Two of these levers work side by side in a vacuum valve, turning a short piston stroke into a long gate travel. From the anchor pivot as origin, the drive pivot is at (16.04, 6.59) mm, a stop pin at (33.5, 0) and the knee pivot at (42.5, 0). All four pins measure 3.96 mm and are of 17-4PH with a hard DLC coating. The pair straddles central links 3 mm thick, and each pin has 7.3 mm between its head and its clip. With the valve locked at 6 bar, the drive pin loads the pair with 770 N, and the bending moment at the stop pin is 4.6 Nm, shared equally. The levers swing 74° a stroke for 40,000 cycles in ultra-high vacuum, without grease, and are baked at 200 °C. That makes 800 a year, with no budget for press dies.

A flat lever with four holes suits laser cutting from 2 mm sheet, which needs no die. Two such levers and the 3 mm central link make 7 mm, so 0.3 mm of the pins' grip remains for running clearance.

The outline is the triangle through anchor, knee and drive pivots, widened by 3.4 mm all round. It leaves 1.4 mm of metal at the tightest edge of a hole. The section through the stop hole works hardest: 2.3 Nm on a section modulus of about 17.7 mm³ gives 130 MPa.

Wear matters more than strength here, since the eyes turn dry on hard pins. I use 17-4PH and age-harden it. The holes are cut small and reamed to 4 mm, which gives 0.04 mm of play and removes the laser's rough edge. Tumbling takes off the burrs.

The part in FreeCAD (millimetres):

```python
"""Upper link."""

import FreeCAD as App
import Part
from FreeCAD import Vector
from math import acos, atan2, cos, degrees, dist, radians, sin, sqrt

CF_D = 70
PORT_Z = CF_D / 2
LINK_T = 2
HITCH_Z = 20
AXIS_X = -12.5
PIN = 4
LEVER_R = 3.4
LEVER = 42.5
LOWER_LINK = 25.4
STOP_FROM_KNEE = 9
PAST_CENTRE = 4  # the last 0.3 of the stroke: the seal holds without air
SPAN = sqrt(LEVER**2 + LOWER_LINK**2 + 2 * LEVER * LOWER_LINK * cos(radians(PAST_CENTRE)))
ANCHOR_X, DRIVE, HITCH = -24, (AXIS_X, 105.5), (0, PORT_Z + HITCH_Z)
ANCHOR = (ANCHOR_X, HITCH[1] + sqrt(SPAN**2 - ANCHOR_X**2))


def heading(a, b):
    return degrees(atan2(b[1] - a[1], b[0] - a[0]))


def polar(a, length, angle):
    return a[0] + length * cos(radians(angle)), a[1] + length * sin(radians(angle))


LEVER_ANGLE = heading(ANCHOR, HITCH) - degrees(acos((LEVER**2 + SPAN**2 - LOWER_LINK**2) / (2 * LEVER * SPAN)))
LEVER_HOLES = [(0, 0), (LEVER, 0), polar((0, 0), dist(ANCHOR, DRIVE), heading(ANCHOR, DRIVE) - LEVER_ANGLE), (LEVER - STOP_FROM_KNEE, 0)]


def lever_outline():
    corners = [Vector(x, y, 0) for x, y in LEVER_HOLES[:3]]
    triangle = Part.Face(Part.makePolygon(corners + corners[:1]))
    return triangle.makeOffset2D(LEVER_R)


outline = lever_outline()
thickness = LINK_T
holes = LEVER_HOLES
eye = PIN

link = outline.extrude(Vector(0, 0, thickness))
link = link.cut([Part.makeCylinder(eye / 2, thickness, Vector(x, y, 0)) for x, y in holes])

result = link
Part.show(result)
```
